Background: a water-filled silicone finger drive must not lengthen over its root, where a wrap holds it straight.

- Lies on the drive's flat face, which is 20 mm wide. The wrap covers the first 27 mm from the root end.
- Stops that face from stretching while water at 4 bar acts on the 157 mm² inside the drive's thread, a thrust of up to 63 N along the finger.
- Two crossing turns of thread pass over it and take 0.54 mm. A 1 mm silicone skin is then cast over everything and must still cover the thread by 0.3 mm.
- Silicone must bond round it, at the sides as well.
- 80 a year.

The skin settles the thickness: 1 − 0.54 − 0.3 leaves 0.16 mm. Glass cloth of 0.15 mm fits and hardly stretches. With the warp along the finger, the whole thrust gives 63 / (18 × 0.15) = 23 MPa, which is low for glass.

The patch is a plain rectangle, 26 by 18 mm. The width leaves 1 mm of bare silicone on each side of the 20 mm face, where the skin bonds directly to the body. The length starts 1 mm from the root end and stops where the wrap stops, so the stretching part beyond it stays free.

Laser cutting needs no tool and holds so small a piece to size. It stays flat, since the root is straight.

The part in build123d (millimetres):

```python
"""Finger root patch. x = 0 is the patch's own end, 1 mm from the drive's root end, and x runs toward the fingertip; z = 0 is the middle of its thickness, and its upper face lies on the drive."""

import functools
import math
from collections import namedtuple
from build123d import *

PATCH_W, PATCH_T = 18, 0.15  # the strain-limiting layer on the flat face, about which a segment bends
PATCH_Z = -PATCH_T / 2
WRAP_L = 27
PATCHES = {"Finger root": (1, WRAP_L), "Finger knuckle": (-10, 10), "Long mid": (-22, 5), "Ring mid": (-18, 5), "Short mid": (-11, 5), "Long tip": (-15, 15), "Short tip": (-10, 22),
           "Thumb root": (1, 37), "Thumb base": (1, 41), "Thumb knuckle": (-8, 8), "Thumb tip": (-12, 22)}
ROOT_CAP_L = 15
KNUCKLE = [(12, 0), (9, 13)]  # the knuckle lies under the sleeve
TIP_ARC, THENAR_RUN = 9, 54
TIP_RUN, LONG_TIP_RUN, THUMB_TIP_RUN = 14, 7, 10  # inside the pocket
LENGTHS = {
    "Finger root": [(50, 0)],
    "Index knuckle": [*KNUCKLE, (35, 18)],
    "Middle knuckle": [*KNUCKLE, (6, 6), (32, 16)],
    "Ring knuckle": [*KNUCKLE, (33, 0)],
    "Little knuckle": [*KNUCKLE, (11, 12), (10, 0)],
    "Long mid": [(32, 30)],
    "Short mid": [(28, 13)],
    "Long tip": [(TIP_ARC, 19), (LONG_TIP_RUN, 0)],
    "Short tip": [(TIP_ARC, 12), (TIP_RUN, 0)],
    "Thumb root": [(ROOT_CAP_L, 0), (13, 33), (10, 0)],
    "Thumb base": [(THENAR_RUN, 0), (10, 4)],  # bends and twists round the ball of the thumb
    "Thumb knuckle": [(38, 15)],
    "Thumb tip": [(13, 19), (THUMB_TIP_RUN, 0)],
}
DIGITS = {
    "index": ("Finger root", "Index knuckle", "Long mid", "Long tip"),
    "middle": ("Finger root", "Middle knuckle", "Long mid", "Long tip"),
    "ring": ("Finger root", "Ring knuckle", "Short mid", "Short tip"),
    "little": ("Finger root", "Little knuckle", "Short mid", "Short tip"),
    "thumb": ("Thumb root", "Thumb base", "Thumb knuckle", "Thumb tip"),
}
FINGERS = list(DIGITS)[:4]
TAIL_L = 5
POCKET_ROOM = 27  # so far the pocket has the actuator's full section, and the strip as its floor
THENAR_R, THENAR_HEADING, THENAR_SWEEP = 22, -52, -22
THENAR_ARC = 68
Cloth = namedtuple("Cloth", "rows thickness outline corner")  # rows along the middle of the thickness; the outline as it is cut in the flat


def run(rows):
    return sum(step for step, _ in rows)


def along(rows, s):
    """The frame at s on a path of straights and arcs; a positive angle curls toward -z."""
    x = z = heading = 0
    for k, (step, angle) in enumerate(rows):
        part = s if k == len(rows) - 1 else min(s, step)
        turn = math.radians(angle) * part / step
        chord = part * math.sin(turn / 2) / (turn / 2) if turn else part
        x, z = x + chord * math.cos(heading + turn / 2), z - chord * math.sin(heading + turn / 2)
        heading, s = heading + turn, s - part
    return Pos(x, 0, z) * Rot(0, math.degrees(heading), 0)


def between(rows, start, end):
    out, s = [], 0
    for step, angle in rows:
        part = min(end, s + step) - max(start, s)
        if part > 1e-6:
            out.append((part, angle * part / step))
        s += step
    return out


def shifted(rows, z):
    """The path that runs z above the given one."""
    return [(step + z * math.radians(angle), angle) for step, angle in rows]


def arc(radius, angle):
    return (radius * math.radians(abs(angle)), angle)


def thenar(s):
    """Across and along the ball of the thumb, and the heading there, at s on the thumb's base length."""
    rate = math.radians(THENAR_SWEEP) / THENAR_RUN
    first = math.radians(THENAR_HEADING)
    heading = first + rate * s
    return (math.sin(heading) - math.sin(first)) / rate, (math.cos(first) - math.cos(heading)) / rate, math.degrees(heading)


THENAR = Rot(0, 0, -THENAR_HEADING)


def users(name):
    return [digit for digit, names in DIGITS.items() if name in names]


def neighbour(name, step):
    """The length before (-1) or after (1) this one, if there is any."""
    names = (None, *DIGITS[users(name)[0]], None)
    return names[names.index(name) + step]


def on_thenar(s):
    across, lengthwise, heading = thenar(s)
    return THENAR * Pos(0, lengthwise, 0) * along([arc(THENAR_R, THENAR_ARC)], across) * Rot(0, 0, heading)


@functools.cache
def station(name, s):
    """The frame at s on a length of actuator, from that length's joint; behind the joint it lies on the length before."""
    before = neighbour(name, -1)
    if s < 0 and before:
        return end_of(before).inverse() * station(before, run(LENGTHS[before]) + s)
    if name != "Thumb base":
        return along(LENGTHS[name], s)
    return on_thenar(min(s, THENAR_RUN)) * along(LENGTHS[name][1:], max(s - THENAR_RUN, 0))


def end_of(name):
    return station(name, run(LENGTHS[name]))


def band(rows, thickness, width):
    return Cloth(rows, thickness, [(0, -width / 2), (run(rows), -width / 2), (run(rows), width / 2), (0, width / 2)], 0)


def flat_pattern(cloth):
    with BuildSketch() as flat:
        Polygon(*cloth.outline, align=None)
        if cloth.corner:
            fillet([v for v in flat.vertices() if 0.01 < v.X < run(cloth.rows) - 0.01], cloth.corner)
    return flat.sketch.face()


def rows_over(name, start, end):
    """The digit's path between two places, which are counted from this length's joint."""
    names = DIGITS[users(name)[0]]
    joint = TAIL_L + sum(run(LENGTHS[before]) for before in names[:names.index(name)])
    return between([(TAIL_L, 0), *(row for each in names for row in LENGTHS[each]), (POCKET_ROOM, 0)], joint + start, joint + end)


def patch_on(digit, k):
    """Which patch lies on a digit's length k. A digit's first lies under the wrap, which keeps it from bending; its last runs on to the tip."""
    return "Finger knuckle" if k == 1 and digit in FINGERS else "Ring mid" if (digit, k) == ("ring", 2) else DIGITS[digit][k]


def patched(kind):
    return [(digit, k) for digit in DIGITS for k in range(4) if patch_on(digit, k) == kind]


def patch(kind):
    """The glass cloth of a bending segment or of a root, and its place on the length."""
    (start, end), (digit, k) = PATCHES[kind], patched(kind)[0]
    name = DIGITS[digit][k]
    if name != "Thumb base":
        return band(shifted(rows_over(name, start, end), PATCH_Z), PATCH_T, PATCH_W), station(name, start) * Pos(0, 0, PATCH_Z)
    lift = PATCH_Z + 2 * PATCH_T  # it lies on a cylinder, and the face twists
    spots = [thenar(s) for s in (start, end)]
    first, width = spots[0][0], (spots[1][0] - spots[0][0]) * (1 + lift / THENAR_R)
    corners = [(x, y + side * PATCH_W / 3 / math.cos(math.radians(heading))) for side in (-1, 1) for x, (_, y, heading) in list(zip((0, width), spots))[::-side]]
    return Cloth([(width, math.degrees(width / (THENAR_R + lift)))], PATCH_T, corners, 0), THENAR * along([arc(THENAR_R, THENAR_ARC)], first) * Pos(0, 0, lift)


kind = "Finger root"
cloth = patch(kind)[0]

flat, half, parts, s = flat_pattern(cloth), cloth.thickness / 2, [], 0
shaped = len({y for _, y in cloth.outline}) > 2
for step, angle in cloth.rows:
    if not angle:
        field = (flat & Pos(s + step / 2, 0) * Rectangle(step, 1000)).face()
        parts.append(along(cloth.rows, s) * Pos(-s, 0, -half) * Solid.extrude(field, (0, 0, cloth.thickness)))
    else:
        count, cuts = max(round(step / 1.5), 4) if shaped else 1, []
        for k in range(count + 1):
            x = s + step * k / count
            probe = min(max(x, 1e-4), run(cloth.rows) - 1e-4)
            span = (flat & Edge.make_line((probe, -500), (probe, 500))).bounding_box()
            cuts.append(along(cloth.rows, x) * Face(Wire.make_polygon([(0, span.min.Y, -half), (0, span.max.Y, -half), (0, span.max.Y, half), (0, span.min.Y, half)])))
        centre = along(cloth.rows, s) * Pos(0, 0, -step / math.radians(angle))
        parts.append(Solid.make_loft([c.outer_wire() for c in cuts]) if shaped else Solid.revolve(cuts[0], abs(angle), Axis(centre.position, (0, math.copysign(1, angle), 0))))
    s += step
with BuildPart() as piece:
    add(parts)

result = piece.part
```
